The user grips this visible cover to screw a lotion pump on and off its bottle. It also hides the mechanism up to the moving head. Heights are from the top of the plastic threaded ring inside it.

- Ring: 30.4 mm across, top edge rounded by 1.5 mm. Its underside, at about −14 mm, slopes 25 degrees down toward the axis. There it has 24 notches, 2.4 mm wide, between square teeth at a radius of about 14.5 mm.
- The cover must turn the ring with 2 N·m and stay on it without glue.
- Bottle: neck 27.4 mm across, shoulder at −16.7 mm.
- A fixed cap, 19 mm across, rises to +7.4 mm.
- The head's skirt is at least 23.1 mm inside. Its rim is at +13.8 mm at rest and +2.8 mm pressed. No gap may show.
- The head's central boss, up to 10.1 mm across, passes down through the cover. Nothing may stand above +17 mm.
- Wet hands, brushed metal feel, no rust; 200,000 a year.

Stainless 304, drawn from 0.5 mm sheet, gives the feel and does not rust. One shell forms both the 31.5 mm grip and a 22.5 mm sleeve, which runs 0.3 mm clear inside the head's skirt. The sleeve rises to +16.5 mm, so it still overlaps the resting head by 2.7 mm. A 12 mm hole in its top clears the boss.

The shell needs three draws, with an anneal. An inward rim cannot be drawn, so the rim stays straight until the shell is on the ring. It is trimmed into 24 tabs, 1.4 mm wide, which are then bent in by 65 degrees under the ring. They hold the shell on, and their sides push on the teeth to turn the ring.

At a radius of 14.5 mm, 2 N·m is 138 N, about 6 N a tab when all bear. The tabs have 0.5 mm of room each side, which allows for trimming scatter but lets the collar turn about 4 degrees before it grips when the user turns it back.

The model, in CadQuery:

```python
"""Collar shell. As fitted, with the tabs of its rim rolled in between the threaded ring's teeth.
Origin: the middle of the rim, level with the tabs' tips, 15 mm below the top of the threaded ring."""

from math import radians, sin, tan
import cadquery as cq

SHEET = 0.5  # drawn shells
COLLAR_D, COLLAR_H, COLLAR_R, STEP_R, SLEEVE_D = 31.5, 15.5, 2, 1, 22.5
SLEEVE_H, SLEEVE_R, SLEEVE_HOLE = 16, 1.5, 12  # the sleeve's top
ROLL_D, ROLL_R, ROLL_ANGLE = 28.4, 1.5, 65  # the collar's rim, rolled in under the threaded ring
TABS, TAB_W, GAP_ANGLE = 24, 1.4, 45  # past GAP_ANGLE of the roll the rim is cut into tabs


def section(*corners):
    """Half section to revolve, from corners (r, z) or (r, z, fillet)."""
    points = [c[:2] for c in corners]
    half = cq.Sketch().polygon(points + points[:1])
    for r, z, radius in (c for c in corners if len(c) == 3):
        half.vertices(cq.selectors.NearestToPointSelector((r, z, 0))).fillet(radius).reset()
    return cq.Workplane("XZ").placeSketch(half)


def collar_section(inset):
    """Half section of collar and sleeve, set in from the outer face, with the rim rolled in."""
    skirt, sleeve = COLLAR_D / 2 - inset, SLEEVE_D / 2 - inset
    step, top = COLLAR_H - inset, COLLAR_H + SLEEVE_H - inset
    return section((0, roll_at(0, inset)), (skirt, roll_at(skirt, inset), ROLL_R - inset),
                   (skirt, step, COLLAR_R - inset), (sleeve, step, STEP_R + inset),
                   (sleeve, top, SLEEVE_R - inset), (0, top))


def roll_at(r, inset):
    """Height of the tabs' slope above their tips at a radius, set in from the outer face."""
    return (r - ROLL_D / 2) / tan(radians(ROLL_ANGLE)) + inset / sin(radians(ROLL_ANGLE))


def roll_centre():
    """Centre (r, z) of the rim's bend."""
    r = COLLAR_D / 2 - ROLL_R
    return r, roll_at(r, ROLL_R)


def between_tabs(width, *corners):
    """A ring with these corners (r, z), less a radial lane of this width at each tab."""
    lanes = cq.Workplane("XY").polarArray(ROLL_D / 2, 0, 360, TABS).box(3 * ROLL_R, width, COLLAR_H)
    return section(*corners).revolve(360, (0, 0, 0), (0, 1, 0)).cut(lanes)


r, z = roll_centre()
result = (
    collar_section(0).revolve(360, (0, 0, 0), (0, 1, 0))
    .cut(collar_section(SHEET).revolve(360, (0, 0, 0), (0, 1, 0)))
    .cut(between_tabs(TAB_W, (0, 0), (r + z / tan(radians(GAP_ANGLE)), 0), (r, z), (0, z)))
    .cut(cq.Workplane("XY").cylinder(COLLAR_H, ROLL_D / 2))
    .faces(">Z").workplane(origin=(0, 0, 0)).hole(SLEEVE_HOLE)
)
```
